The lower plate ties a quadcopter's frame together and feeds its four motor controllers. Datum: craft's centre, x right as one faces the craft's front, y rearward.

- Arms at 45 degrees to the axes: two M2.5 screws each, 61.5 mm out and 9.5 mm either side of the arm's line. Each arm pulls outward with up to 63 N in the plate's plane.
- Leg sockets: M3 at x = ±34 and ±61, y = ±19.
- Mast: M3 at x = ±7.5, y = 71.5 and 86.5.
- Payload, 500 g: M4 stand-offs at x = ±28.5, y = ±61.
- Battery below, 44 mm wide, held by a 20 mm strap.
- Power module, 30 x 18 mm, tied on at the front left, centred at (-24.5, -76).
- Supply: 11.1 V, 48 A peak, entering at the front. Each controller takes 12 A through two leads that come in along its arm.
- 1,000 a year, used dry.

The plate has to carry forces and 48 A, so I make it a circuit board: 1.6 mm FR4 with heavy copper, plus on top and minus underneath. That replaces a wiring harness.

Steel screws pass through both faces, though, and with copper right up to their holes they would short the battery, which has no fuse. So both faces stay bare in a 9 mm circle round every M2.5 and M3 hole, in a 30 mm circle at (0, 79) for the mast's 28 mm aluminium foot, and over 22 x 13 mm, long side along x, centred on each payload stand-off. The soldered leads pass through both faces too: round each plus lead's hole the minus copper stops 2 mm short of the hole's edge, and round each minus lead's hole the plus copper. The program draws these bare areas as one sketch for each face, `top_bare` and `under_bare`, and the board's artwork takes them as its keep-outs.

The outline, 132 x 184 mm, follows the jobs. The middle is wide for arms and leg sockets. A 54 mm wide tab runs forward to y = -90 for the power module, and another runs back to y = 94 for the mast.

Screw holes are medium clearance: 2.9 mm for M2.5 and 3.4 mm for M3. The payload's holes are 4.3 mm. Supply leads solder into 3.2 mm holes on the front tab. Each controller has a pair of 2.2 mm holes 45 mm out, 4.5 mm either side of its arm's line, so its leads stay short.

Two slots, 24 x 3 mm, at x = ±9 pass the 20 mm strap. Two small slots, 19.6 mm apart, hold the module's tie just outside its 18 mm width and leave the payload's holes free.

CAD program (CadQuery, mm):

```python
"""Lower plate."""

from math import cos, radians, sin
import cadquery as cq

PLATE_T = 1.6
ROTORS = {"front left": (225, -1, -41), "front right": (315, 1, 41), "rear right": (45, -1, -45), "rear left": (135, 1, 50)}
ARM_ANGLES = [angle for angle, _, _ in ROTORS.values()]
FOOT_SCREWS = ((61.5, -9.5), (61.5, 9.5))
LOWER_EDGE = ((27, -90), (27, -66), (38.5, -66), (38.5, -57), (57, -38.5), (57, -24), (66, -24), (66, 24), (57, 24), (57, 38.5), (38.5, 57), (38.5, 66), (27, 66), (27, 94))
LOWER_WINDOW_Y, LOWER_WINDOW = 41, (22, 13)
STRAP_SLOT_X, STRAP_SLOT, MIDDLE_SLOT = 9, (24, 3), (32, 3)
TAB_SLOT_X, TAB_SLOT_Y, TAB_SLOT = 17, 70, (34, 4)
HANGER_X, HANGER_Y, HANGER_PITCH, HANGER_D = 28.5, 61, 6.5, 4.3  # for the payload's M4 stand-offs, or for rails, which the kit leaves off
SPARE_HOLE = (26, 42.5)
LOWER_PORT, LOWER_PORT_D = (46, 0), 14
SUPPLY_PADS, SUPPLY_HOLE = ((10, -66), (10, -77)), 3.2  # plus, minus
BRANCH_X, BRANCH_Y, BRANCH_HOLE = 45, 4.5, 2.2  # each controller's pair of pads, along its arm
M25_CLEAR, M3_CLEAR = 2.9, 3.4  # ISO 273, medium
SOCKET_SCREWS = ((34, -19), (34, 19), (61, -19), (61, 19))
MODULE_AT, MODULE_SIZE = (-24.5, -76), (30, 18, 8.5)
MODULE_TIE_X, TIE_SLOT = -22, (3.4, 1.6)
MAST_Y = 79
MAST_SCREW = 7.5


def turned(point, angle):
    x, y = point
    return x * cos(radians(angle)) - y * sin(radians(angle)), x * sin(radians(angle)) + y * cos(radians(angle))


def round_arms(points):
    return [turned(point, angle) for angle in ARM_ANGLES for point in points]


def both_sides(points):
    return [(side * x, y) for side in (1, -1) for x, y in points]


MAST_SCREWS = [(sx * MAST_SCREW, MAST_Y + sy * MAST_SCREW) for sx in (-1, 1) for sy in (-1, 1)]
BRANCH_PADS = round_arms([(BRANCH_X, BRANCH_Y), (BRANCH_X, -BRANCH_Y)])  # plus, minus
HANGERS = both_sides([(HANGER_X, -HANGER_Y), (HANGER_X, HANGER_Y)])
HANGER_SCREWS = [(x + k * HANGER_PITCH, y) for x, y in HANGERS for k in (-1, 1)]
SPARE_HOLES = both_sides([(SPARE_HOLE[0], -SPARE_HOLE[1]), SPARE_HOLE])
TIE_Y = (MODULE_SIZE[1] + TIE_SLOT[1]) / 2

windows = (
    cq.Workplane("XY")
    .pushPoints([(0, -LOWER_WINDOW_Y), (0, LOWER_WINDOW_Y)])
    .rect(*LOWER_WINDOW)
    .extrude(PLATE_T)
    .edges("|Z")
    .fillet(3)
)

plate = (
    cq.Workplane("XY")
    .polyline([*LOWER_EDGE, *[(-x, y) for x, y in LOWER_EDGE[::-1]]])
    .close()
    .extrude(PLATE_T)
    .edges("|Z")
    .fillet(2)
    .cut(windows)
)

# slots and the port
plate = (
    plate
    .pushPoints([(0, 0)])
    .slot2D(*MIDDLE_SLOT, angle=90)
    .cutBlind(PLATE_T)
    .pushPoints([(-STRAP_SLOT_X, 0), (STRAP_SLOT_X, 0)])
    .slot2D(*STRAP_SLOT, angle=90)
    .cutBlind(PLATE_T)
    .pushPoints([(side * TAB_SLOT_X, TAB_SLOT_Y) for side in (-1, 1)])
    .slot2D(*TAB_SLOT, angle=90)
    .cutBlind(PLATE_T)
    .pushPoints([(MODULE_TIE_X, MODULE_AT[1] + side * TIE_Y) for side in (-1, 1)])
    .slot2D(*TIE_SLOT)
    .cutBlind(PLATE_T)
    .pushPoints([LOWER_PORT])
    .circle(LOWER_PORT_D / 2)
    .cutBlind(PLATE_T)
)

# screw holes and lead holes
for points, d in (
    (round_arms(FOOT_SCREWS) + SPARE_HOLES + HANGER_SCREWS, M25_CLEAR),
    (both_sides(SOCKET_SCREWS) + MAST_SCREWS, M3_CLEAR),
    (HANGERS, HANGER_D),
    (SUPPLY_PADS, SUPPLY_HOLE),
    (BRANCH_PADS, BRANCH_HOLE),
):
    plate = plate.pushPoints(points).circle(d / 2).cutBlind(PLATE_T)

result = plate
```
